Design the bridge that presses a valve's stem packing through a loose ring. Two upright M10 bolts, 35 mm either side of the stem's axis, each pull it down with up to 1.8 kN. They hinge on pins at a common height, taken as zero, and are threaded from 28 to 48 mm; each carries a 2 mm washer and an 8.4 mm nut. The ring's top is part of a ball of 36 mm radius centred on the stem's axis at -11.5 mm, 32 mm outside and 18.5 mm inside. The 18 mm stem rises and turns through the middle. Two yoke arms stand 47 mm apart, across the line of the bolts, and the bridge sinks 7.5 mm between them as the packing wears. It lives in wet plant rooms. We need 3,000 a year.

This is a short beam, pushed up in the middle and held down at both ends. Its plan is a lozenge 92 mm long and about 39 wide, which leaves 4 mm to each yoke arm. The ends narrow to 15, where the bending is small.

Across the 21 mm stem hole, the moment is about 1.8 kN × 27 mm = 49 N m. The 9 mm plate alone would see about 206 MPa there, the yield of 304. A 32 mm hub, 5.5 deep underneath, brings this down to roughly 130.

The hub holds a 20 degree cone for the ring's ball, so the flange can tilt under uneven nuts without cocking the ring. The plate's top is at 36 mm, so the nuts are fully on the thread now and still on it after 7.5 mm of travel.

It is investment cast in CF8, the casting grade of 304, with stem hole and cone as cast. Only the two 11 mm bolt holes are drilled.

The part in CadQuery (millimetres):

```python
"""Gland flange; heights count from the plate's underside, 27 mm above the bolts' hinge pins."""

from math import radians, tan
import cadquery as cq

PIN_Y = 35
GLAND_T = 9
GLAND_R = 19
GLAND_L = 92
GLAND_END_W = 15
GLAND_HOLE_D = 21
GLAND_HUB_D, GLAND_HUB_H = 32, 5.5  # the gland ring's collar continues the hub downward
CUP_D = 29
CUP_ANGLE = 20
CUP_SLOPE = tan(radians(CUP_ANGLE))
EYE_BOLT_HOLE_D = 11


def turned(*outline):
    """The solid of revolution about Z of an outline of (diameter, z)."""
    return (
        cq.Workplane("XZ")
        .polyline([(d / 2, z) for d, z in outline])
        .close()
        .revolve(360, (0, 0, 0), (0, 1, 0))
    )


plan = (
    cq.Sketch()
    .polygon([
        (GLAND_END_W / 2, -GLAND_L / 2), (GLAND_R + 1, 0), (GLAND_END_W / 2, GLAND_L / 2),
        (-GLAND_END_W / 2, GLAND_L / 2), (-GLAND_R - 1, 0), (-GLAND_END_W / 2, -GLAND_L / 2),
        (GLAND_END_W / 2, -GLAND_L / 2),
    ])
    .vertices("<X or >X")
    .fillet(GLAND_R)
    .reset()
    .vertices("<Y or >Y")
    .fillet(1.5)
    .reset()
)

flange = (
    cq.Workplane("XY")
    .placeSketch(plan)
    .extrude(GLAND_T)
    .faces("|Z")
    .edges()
    .fillet(0.8)
)
hub = cq.Workplane("XY").circle(GLAND_HUB_D / 2).extrude(-GLAND_HUB_H)
flange = (
    flange.union(hub)
    .edges("%CIRCLE")
    .filter(lambda e: abs(2 * e.radius() - GLAND_HUB_D) < 0.01)
    .fillet(1)
)
flange = flange.cut(
    turned((0, -GLAND_HUB_H), (CUP_D, -GLAND_HUB_H), (0, CUP_D / 2 * CUP_SLOPE - GLAND_HUB_H))
)
flange = (
    flange.faces(">Z")
    .workplane(origin=(0, 0, 0))
    .hole(GLAND_HOLE_D)
    .faces(">Z")
    .workplane(origin=(0, 0, 0))
    .pushPoints([(0, -PIN_Y), (0, PIN_Y)])
    .hole(EYE_BOLT_HOLE_D)
)

result = flange
```
